The lift cylinder of a stacker truck stands on its foot beside the mast. Near its top it needs a holder that keeps the barrel against a flat steel saddle.

Datum: the point on the saddle's face under the barrel's axis; x across the barrel.

- Barrel: 56 mm outside diameter, painted, resting on the saddle.
- Saddle: from x -70 to +72, 70 mm along the barrel.
- Behind the saddle, the mast has two M8 threads, at x -57.5 and +47.5.
- The cylinder pushes with up to 22.6 kN. Allow 2 % of that, 450 N, as side force in any direction across the barrel.
- A fitter must be able to change the cylinder with a hex key, without moving the mast.
- Dry hall; the holder is in plain view.
- Needed: 300 a year.

A side force of 450 N is light work for two M8 screws, so the holder can be a bent strip. I use S235, 5 thick and 70 wide, in the form of a hat whose feet cover the saddle from end to end.

Inside, the hat is 57 wide and 59 high. The barrel has 0.5 mm on each side, while the top presses it on the saddle as the screws are tightened. A hat just as high as the barrel can't do that: its feet land when the top only touches, and spread in the bends can leave a gap. A lower hat is no cure: 5 mm steel hardly gives, and once the screws had drawn its feet flat, even 0.5 mm would pinch the barrel with several kN. So the inside height leaves room for a strip of nitrile rubber, 4 thick and 30 wide, glued under the top, which the screws squeeze by 56 + 4 - 59 = 1 mm. The barrel sinks into it over a width of 15, by 0.67 mm on average. At 60 Shore A, with a modulus of about 4 N/mm2, the strip presses with at least 4 x 0.67 / 4 x 15 x 70 = 700 N, more than the side force of 450 N. Spread in the bends now leaves no gap, but it changes the squeeze: with 0.5 mm the same sum gives only 250 N. So the inside height is held between 58.5 and 59.2, where the squeeze is at least 0.8 mm and the force 500 N. That stops the barrel from leaning off the saddle and doesn't squeeze it out of round. With both screws out, the hat lifts off and the barrel's top is free.

The 9 mm holes aren't symmetrical, because the mast's threads aren't. They are drilled after bending, so that spread in the four bends doesn't shift them. The blank is laser-cut; the feet are bent first, then the bow, while the press can still reach. It is tumbled and powder-coated, since people see it. The rubber is glued in after that, as the oven would spoil it.

The part in CadQuery (millimetres):

```python
"""Cylinder strap. A hat that the screws draw down on the barrel, with a rubber strip glued under its top. Origin on the saddle, under the cylinder's axis."""

import cadquery as cq

RAIL_DEPTH = 120
RAIL_WALL = 15
OUTER_X = 193
RAM_D = 56
RAM_X = 198
STRAP_W = 70
STRAP_T = 5
STRAP_ENDS = (-70, 72)
STRAP_PAD = (4, 1)  # the rubber strip's thickness, and how far the screws squeeze it
STRAP_SCREW_X = (RAIL_DEPTH - RAIL_WALL) / 2
CLEAR = {3: 3.4, 4: 4.5, 5: 5.5, 6: 6.6, 8: 9, 10: 11, 12: 13.5, 16: 17.5}
SIDES = (-1, 1)


def bends(*corners):
    """A filter for the edges along z that stand at these corners, on either side of the hat."""
    return lambda e: any(
        abs(abs(e.Center().x) - x) < 0.01 and abs(e.Center().y - y) < 0.01 for x, y in corners
    )


half = RAM_D / 2 + 0.5
height = RAM_D + STRAP_PAD[0] - STRAP_PAD[1]
outer_half = half + STRAP_T
top = height + STRAP_T

strap = (
    cq.Workplane("XY")
    .polyline([
        (STRAP_ENDS[0], 0), (-half, 0), (-half, height), (half, height), (half, 0), (STRAP_ENDS[1], 0),
        (STRAP_ENDS[1], STRAP_T), (outer_half, STRAP_T), (outer_half, top),
        (-outer_half, top), (-outer_half, STRAP_T), (STRAP_ENDS[0], STRAP_T),
    ])
    .close()
    .extrude(STRAP_W / 2, both=True)
)
# the sheet is bent with an inside radius of its own thickness
strap = strap.edges("|Z").filter(bends((half, 0), (outer_half, top))).fillet(2 * STRAP_T)
strap = strap.edges("|Z").filter(bends((half, height), (outer_half, STRAP_T))).fillet(STRAP_T)

screws = (
    cq.Workplane("XZ")
    .pushPoints([(OUTER_X - RAM_X + side * STRAP_SCREW_X, 0) for side in SIDES])
    .circle(CLEAR[8] / 2)
    .extrude(-STRAP_T)
)

result = strap.cut(screws)
```
